- Four of these hang a busbar chamber on a wall, one at each rear corner; 4,000 a year.
- Datum: the corner of the chamber's back, 900 x 400, in 1.6 mm steel. The back's edge is rounded, so it is flat only from 3.2 inside the end wall.
- An M6 wall anchor sits 15 outside the end wall and 12.5 in from the top or bottom. It is tightened from the front, past the end wall.
- Room: 75 beyond each end wall, 35 above and below, and 30 behind the back.
- Chamber and cables weigh 45 kg and 300 N, 741 N together, centred about 100 from the wall. The open door adds 25 N·m. Over a height of 387 that pulls 260 N off the wall, on one upper lug if the other is slack; a 50 N shove at the open door's edge adds 55 N.
- Downwards, allow 370 N each.
- Indoors.

The pull off the wall sizes this lug. It acts at the anchor, 18.2 from where the back becomes flat, and bends a section 25 x 2.5: 315 x 18.2 / (25 x 2.5² / 6) = 220 MPa, under two thirds of the yield of S355. The chamber's own 1.6 sheet would see about 540 MPa and bend. The weight, which acts edgewise, adds only 26 MPa.

It is a flat plate, laser cut, 53 long: 30 lies behind the back for a weld round three edges, and 23 stands out. The 7 mm hole gives an M6 anchor 1 mm to find its place. At 15 from the end wall it leaves room for a socket up to 30 across, and 4.5 of metal remains outside it.

The outer corner is clipped by 4. All corners are rounded to 2 and the edges tumbled, since people lift the chamber near them. A flat lug can be turned over, so one shape serves all four corners.

CAD program (OpenSCAD, mm):

```openscad
// Wall lug. The origin is level with the corner of the chamber's back, but 1.25 behind it,
// at half the lug's thickness; x points away from the end wall.

$fn = 96;

LUG_THICK = 2.5;
LUG_WIDTH = 25;
LUG_REACH = 23;
LUG_LAP = 30; // welded behind the back
LUG_HOLE = 7; // M6 wall anchor, ISO 273 coarse
LUG_HOLE_OUT = 15;
LUG_CLIP = 4;
LUG_CORNER = 2;

module outline() {
    difference() {
        offset(r = LUG_CORNER) offset(delta = -LUG_CORNER)
            polygon([
                [-LUG_LAP, -LUG_WIDTH],
                [LUG_REACH, -LUG_WIDTH],
                [LUG_REACH, -LUG_CLIP],
                [LUG_REACH - LUG_CLIP, 0],
                [-LUG_LAP, 0]
            ]);
        translate([LUG_HOLE_OUT, -LUG_WIDTH / 2])
            circle(d = LUG_HOLE);
    }
}

module lug() {
    linear_extrude(height = LUG_THICK, center = true)
        outline();
}

lug();
```
